Pressing this button frees a side housing from a curtain robot's case. One design must serve the left and the right side. Datum: x outward from the robot's middle, y back from the seam, z from the opening's mid-height.

- Opening in the housing: x 22.8 to 28.5, 14.8 high, outer corners of radius 1.8, short edges leaning 3°. The housing's outer face curves there from y −19.5 at x 22.8 to y −16.5 at x 28.5. Inside, the housing offers a stop at y −8.2 above and below it.
- Travel 2.4 toward plus y; a plate stops the button's back at y −3.8.
- Case flank, x 20.7 to 22.7: a notch at z ±2.2 reaches forward to y −9.6. Below it the flank's edge is at y −7.4, its outer corner bevelled 1.2 mm at 45°. The button must lock over that edge, clear it when pressed, and be pushed aside when the housing is slid on.
- Spring 3 across, 13.4 long free and 11.8 as fitted, 1.27 N/mm, seated at x 25.7, y −3.8.
- Finger force under 6 N.
- 100,000 a year.

Everything is laid out evenly about mid-height, so the same ABS moulding, turned over, fits the other side.

A tooth 4 mm high reaches in to x 21 and forward to y −9.2. It overlaps the flank's edge by 1.8 mm; pressed by 2.4 it clears by 0.6. A 1.1 mm ramp on its corner meets the bevel on the flank's edge, and together they cam the button back as the housing goes on; neither alone spans the 1.8 mm.

Wings 2 mm long above and below meet the housing's stop and keep the button in. The outline leaves 0.15 mm to the opening all round at the button's back; the draft widens this to about 0.28 mm at the visible face.

The spring lies in a pocket 9.4 mm deep, so only the 2.4 mm of travel stands free and it can't buckle. It presses with 2 N at rest and 5.1 N at the end. Two more pockets beside it thin the block, which would otherwise sink on its visible face. Two ridges give the finger hold.

The part in CadQuery (millimetres):

```python
"""Side button. About the middle of its height, so that it serves both sides."""

import math
import cadquery as cq

WIDTH = 65
DEPTH = 51.6
SKIN_H, FRONT = 111, 21.2
MID_Z = SKIN_H / 2
BACK = DEPTH - FRONT
FULLNESS = 3.75  # power of the superellipse in outline, profile and the front's plan
BACK_FULLNESS = 2  # the back is half an ellipse in plan
DRAFT, SKIN_DRAFT = 0.6, 1
SHUT_DRAFT = 3  # on the opening's short edges, where the halves of the housing's mould shut on each other; the button follows them
SEAM = 22.7
RIM = SEAM + 0.1
PLATE_IN = RIM + 1.4
KEY_Z, KEY_LEN, KEY_X, KEY_R = 55.6, 14.8, 28.5, 1.8  # the side button's opening
KEY_BACK, KEY_TRAVEL, KEY_WING = -6.2, 2.4, 2
KEY_SEAT = KEY_BACK + KEY_TRAVEL
TOOTH_X = 21
TOOTH_L = 3
TOOTH_H = 4
LATCH_RAMP = 1.1  # on the tooth; with the bevel on the flank's edge it cams the button in
KEY_SPRING_X = 25.7
BUTTON_SPRING = dict(wire=0.4, outer=3, active_coils=10, free_length=13.4, fitted_length=11.8)
SIDES = (1, -1)


def lean(length, draft=DRAFT):
    return length * math.tan(math.radians(draft))


def prism(x, z, root, tip, width, height, radius):
    """A rounded rectangle, extruded along y from root to tip. It narrows toward the tip, and has its size there."""
    length = root - tip
    grow = lean(length)
    sketch = cq.Sketch().rect(width + 2 * grow, height + 2 * grow).vertices().fillet(radius + grow)
    return cq.Workplane("XZ", origin=(x, root, z)).placeSketch(sketch).extrude(length, taper=DRAFT)


def on_skin(start, way, inset):
    """Where a ray from inside meets the skin, or the surface that lies inset under it."""
    low, high = 0, SKIN_H
    for _ in range(36):
        x, y, z = (s + w * (low + high) / 2 for s, w in zip(start, way))
        side = math.copysign(1, y)
        deep, power = (BACK, BACK_FULLNESS) if side > 0 else (FRONT, FULLNESS)
        plan = (abs(x) / (WIDTH / 2 - inset)) ** power + (abs(y) / (deep - inset)) ** power
        rise = abs(z - MID_Z) / (MID_Z - inset) * (1 + lean(y * side, SKIN_DRAFT) / MID_Z)
        low, high = ((low + high) / 2, high) if plan ** (FULLNESS / power) + rise**FULLNESS < 1 else (low, (low + high) / 2)
    return cq.Vector(x, y, z)


def section(points):
    curve = cq.Edge.makeSpline(points, parameters=[float(k) for k in range(len(points))])
    return cq.Wire.assembleEdges([curve, cq.Edge.makeLine(points[-1], points[0])])


def side_body(inset):
    """The right half of the robot's rounded body as a solid, without its top and bottom. Its skin is the housing's outer face."""
    rays = [(math.cos(a), math.sin(a), 0) for a in (math.radians(5 * k) for k in range(-16, 17))]
    heights = [MID_Z + (MID_Z - inset - 2) * math.sin(math.radians(5 * k)) / math.sin(math.radians(75)) for k in range(-15, 16)]
    return cq.Solid.makeLoft([section([on_skin((0, 0, z), ray, inset) for ray in rays]) for z in heights])


def key_outline(gap):
    # The housing's opening, drawn in by the gap. The opening is KEY_LEN long at the middle of its width; its short edges lean for the shut-off in the housing's mould
    middle, inner, outer = (RIM + KEY_X) / 2, RIM + gap, KEY_X - gap
    half = lambda x: KEY_LEN / 2 - gap + lean(middle - x, SHUT_DRAFT)
    corners = [(inner, -half(inner)), (outer, -half(outer)), (outer, half(outer)), (inner, half(inner))]
    return cq.Sketch().polygon(corners + corners[:1]).vertices(">X").fillet(KEY_R - gap)


inner = RIM + 0.15
button = (
    cq.Workplane("XZ", origin=(0, KEY_BACK, KEY_Z))
    .placeSketch(key_outline(0.15))
    .extrude(KEY_BACK + FRONT, taper=DRAFT)
    .intersect(cq.Workplane(obj=side_body(-0.25)))
)

for x, length in ((25.3, 9), (27, 6)):  # grip ridges
    tip = on_skin((x, 0, MID_Z), (0, -1, 0), 0).y - 0.75
    button = button.union(prism(x, KEY_Z, KEY_BACK - 9, tip, 0.9, length, 0.4))

wing_in, wing_out = PLATE_IN + 0.15, KEY_X - 0.4
wings = (
    cq.Workplane("XZ", origin=((wing_in + wing_out) / 2, KEY_BACK, KEY_Z))
    .rect(wing_out - wing_in, KEY_LEN + 2 * KEY_WING)
    .extrude(KEY_WING, taper=DRAFT)
)

front = KEY_BACK - TOOTH_L
latch = (
    cq.Workplane("XY", origin=(0, 0, KEY_Z - TOOTH_H / 2))
    .polyline([(inner + 1, KEY_BACK), (TOOTH_X, KEY_BACK), (TOOTH_X, front + LATCH_RAMP), (TOOTH_X + LATCH_RAMP, front), (inner + 1, front)])
    .close()
    .extrude(TOOTH_H)
)
button = button.union(wings).union(latch)

floor = KEY_SEAT - BUTTON_SPRING["fitted_length"]
spring_hole = (
    cq.Workplane("XZ", origin=(KEY_SPRING_X, KEY_BACK, KEY_Z))
    .circle((BUTTON_SPRING["outer"] + 0.1) / 2 + lean(KEY_BACK - floor))
    .extrude(KEY_BACK - floor, taper=DRAFT)
)
button = button.cut(spring_hole)
for s in SIDES:
    button = button.cut(prism(KEY_SPRING_X, KEY_Z + s * 4.4, KEY_BACK, floor - 0.2, 2.8, 3, 0.8))

result = button.translate((0, 0, -KEY_Z))
```
